Above the circuit board of a robot joint, a small support steadies the tip of a turning cable sleeve and gives the wires a place to be tied.
- It rests on four standoffs, at radius 50 from the joint's axis, at 45° and every 90°. The M3 studs of the cap's standoffs screw into them through it.
- A flanged bearing, 12 × 18 × 4 with a Ø19.6 flange, sits on the axis. The sleeve sets its exact centre, which may be slightly off that of the standoffs.
- A wire bundle of Ø5 leaves the centre and must be tied down close to it.
- A Ø13 solenoid stands up through this level at radius 29, at 270°.
- Plugs on the board below should stay in view.
- The load is only the pull of the wires.
- It comes off whenever the board is changed. 12,000 a year.

A full disc would hide the board and hit the solenoid. I use a Ø44 hub with four 7 mm arms, one to each standoff. The hub passes the solenoid with 0.5 mm to spare.

The load is small and the shape flat, so the plate is blanked from 1.21 mm 5052 sheet. At 12,000 a year the blanking tool pays.

The centre hole is Ø18.5 for the Ø18 bearing. That play lets the sleeve centre the bearing before adhesive fixes it, so the standoffs' errors don't bend the sleeve. The bearing's flange still covers the hole's edge.

Arc slots 1.6 mm wide lie in three staggered rows. The outer row leaves a 2.2 mm rim, and a cable tie goes through a slot and round that rim. Four Ø3.2 holes let the studs of the cap's standoffs through. Once those are unscrewed, the tie is cut and the wires' contacts are out of their plug on the board, plate and bearing lift off together over the wires.

The part in build123d (millimetres):

```python
"""Large slotted plate."""

import math
from types import SimpleNamespace
from build123d import *

WRIST_DROP = 99.7  # axis 4 to axis 6
LARGE = SimpleNamespace(
    name="Large", r=58, wall=4, out=71, port=67, band=13, mouth=37,
    cap_corner=(57.3, 56.2, 68.5), cap_crown=(36, 58.8, 67.5), cap_fullness=2.2,  # radius, height opposite the port, height at it
    posts={45: 16, 135: 6, 225: 6, 315: 16}, post_r=50,  # cap screws: angle and top standoff
    seat=-29, seat_t=15, gear_d=110, gear_pcd=102, gear_n=12, gear_m=4, gear_t=22, brim_t=3, race_d=90,  # size 25 gear
    flex_d=63, spline_d=85, spline_t=10, spline_pcd=77, spline_n=16, cam_pcd=27, cam_m=3, cam_web=5,
    stator_d=70, stack=18, stator_top=0, coil=5, gap_d=51, rotor_bore=40, cup_r=39.5, rear=8,  # motor
    front_d=92, front_top=-24, front_bearing=(35, 47, 7), seal=(35, 45, 7), rear_bearing=(25, 37, 7), rear_body_r=37,
    shaft_bore=15, tail_d=22, flats=20.5, clip=(21, 1.2, 2.8), washer_d=32, star_d=32, sleeve_d=13, pin_r=26.5, pin_turn=270, lead_turn=90,
    bush_l=15, wave_t=0.5, spring_t=0.7, spring_h=0.95, ring_d=34, ring_seat=20, ring_turn=235, pole=1.5, sleeve_bearing=(12, 18, 4),
    board_r=53, guard_r=22, slots=(19, 15.5, 12), wire_r=48, bus_turn=37, tie_turn=205, bus_plug=(32, 10), motor_plug=36, brake_plug=(38, 243))
SMALL = SimpleNamespace(
    name="Small", r=38, wall=3.5, out=50, port=WRIST_DROP - 50, band=7.6, mouth=24,
    cap_corner=(37.6, 57.2, 55.5), cap_crown=(10, 58.5, 58.5), cap_fullness=3,
    posts={60: 6, 180: 6, 300: 6}, post_r=30,
    seat=-25, seat_t=11.5, gear_d=70, gear_pcd=64, gear_n=8, gear_m=3, gear_t=14, brim_t=2.4, race_d=54,  # size 14 gear
    flex_d=35.4, spline_d=50, spline_t=6, spline_pcd=44, spline_n=8, cam_pcd=15.2, cam_m=2, cam_web=3,
    stator_d=50, stack=8, stator_top=-2, coil=4, gap_d=35, rotor_bore=26, cup_r=28.5, rear=5,  # motor
    front_d=57, front_top=-17, front_bearing=(20, 32, 7), seal=(20, 26, 4), rear_bearing=(17, 26, 5), rear_body_r=26.5,
    shaft_bore=11, tail_d=14, flats=13.1, clip=(13.4, 1, 2.1), washer_d=20, star_d=22, sleeve_d=9, pin_r=21, pin_turn=240, lead_turn=120,
    bush_l=6, wave_t=0.3, spring_t=0.45, spring_h=0.65, ring_d=29, ring_seat=13, ring_turn=160, pole=1.28, sleeve_bearing=(8, 12, 3.5),
    board_r=33.8, guard_r=14, slots=(11,), wire_r=31, bus_turn=46.5, tie_turn=215, bus_plug=(19.5, 7.2), motor_plug=23.7, brake_plug=(26.5, 204))
STATOR_RIM = 1.5
FLANGE_T = 5  # output flange, front plate and rear plate
REAR_BODY = 9.5
REAR_LIP = 1.5
ARM_W = 7  # arms of the rear and slotted plates
SLIDE_T = 0.5
SLEEVE_WALL, SLEEVE_PLAY = 1.5, 0.1  # the play, on radius, is that in its bush and for the adhesive in the flange
BRAKE_Z = 10.8
WASHER_T = 0.91
STAR_T = 1.9
DISCS = 3
WAVE_H = 1
SOLENOID_OUT = 2.5
RING_T, RING_GAP, TRACK_GAP, POLE_PAIRS = 4, 1.4, 3.6, 32  # a ring passes 0.5 over its sensor
RING_SINK = 0.8  # the shaft's shoulder stands so far inside the motor's ring, which leaves the circlip's groove its land (DIN 471)
BEARING_FLANGE = 0.8
LOW_POST, MID_POST = 20, 8
BOARD_Z, BOARD_T = FLANGE_T + LOW_POST, 1.6
GUARD_Z, GUARD_T = BOARD_Z + BOARD_T + MID_POST, 1.21
CAP_WALL = 2.2


def sin(degrees):
    return math.sin(math.radians(degrees))


def cos(degrees):
    return math.cos(math.radians(degrees))


def polar(r, degrees, *z):
    return (r * cos(degrees), r * sin(degrees), *z)


for size in (LARGE, SMALL):  # levels that follow from the sizes above
    size.end = SLIDE_T + size.band / 2 - size.out
    size.spline_top = size.seat - size.gear_t - 1
    size.gear_thread = 2 * size.gear_m + 1.2
    size.face = size.spline_top - size.spline_t
    size.stator_z = size.stator_top - size.stack
    size.spigot_r = size.stator_d / 2 - STATOR_RIM
    size.lead_r = (size.stator_d + size.gap_d) / 4
    size.seal_z = size.front_top - size.front_bearing[2] - 1 - size.seal[2]
    size.bearing_z = size.rear + REAR_BODY - REAR_LIP - WAVE_H - size.rear_bearing[2]
    size.star_z = size.rear + BRAKE_Z + WASHER_T
    size.clip_z = size.star_z + STAR_T + WASHER_T + DISCS * size.spring_h
    size.board_z = size.rear + BOARD_Z
    size.ring_z = size.board_z + BOARD_T + RING_GAP
    size.motor_ring_z = size.board_z - RING_GAP - RING_T
    size.ring_shoulder = size.motor_ring_z + RING_SINK
    size.sensor_r = POLE_PAIRS * size.pole / math.pi - TRACK_GAP / 2
    size.solenoid_r = size.pin_r + SOLENOID_OUT
    size.ring_bore = size.sleeve_d - 1
    size.flange_bore = size.sleeve_d + 2 * SLEEVE_PLAY
    size.sleeve_bore = size.sleeve_d - 2 * SLEEVE_WALL
    size.ferrule_seat = size.sleeve_bore + 0.5
    size.sleeve_foot = size.face - FLANGE_T
    size.guard_top = size.rear + GUARD_Z + GUARD_T
    size.sleeve_bearing_z = size.guard_top + BEARING_FLANGE - size.sleeve_bearing[2]
    size.sleeve_top = size.guard_top + 1.5
    size.cap_seats = {turn: size.guard_top + post + CAP_WALL for turn, post in size.posts.items()}


def spider(j, r, arm_end, corner):
    """A disc with an arm to each standoff."""
    with BuildSketch() as sketch:
        Circle(r)
        with Locations(*[Rot(0, 0, turn) * Pos(arm_end / 2, 0) for turn in j.posts]):
            SlotCenterToCenter(arm_end, ARM_W)
        fillet([v for v in sketch.vertices() if abs(math.hypot(v.X, v.Y) - r) < 0.01 and abs(v.Y) > 0.01], corner)
    return sketch.sketch


def guard_plan(j):
    """The slotted plate carries the sleeve's bearing, which is bonded where the sleeve centres it, and the bus is tied to its rim."""
    with BuildSketch() as sketch:
        add(spider(j, j.guard_r, j.post_r, 2))
        Circle(j.sleeve_bearing[1] / 2 + 0.25, mode=Mode.SUBTRACT)
        with Locations(*[polar(j.post_r, turn) for turn in j.posts]):
            Circle(1.6, mode=Mode.SUBTRACT)
        for row, r in enumerate(j.slots):
            for start in range(60 * row + 15, 60 * row + 360, 120):
                SlotArc(Edge.make_three_point_arc(polar(r, start), polar(r, start + 45), polar(r, start + 90)), 1.6, mode=Mode.SUBTRACT)
    return sketch.sketch


plan = guard_plan(LARGE)
thickness = GUARD_T

with BuildPart() as part:
    extrude(plan, thickness)

result = part.part
```
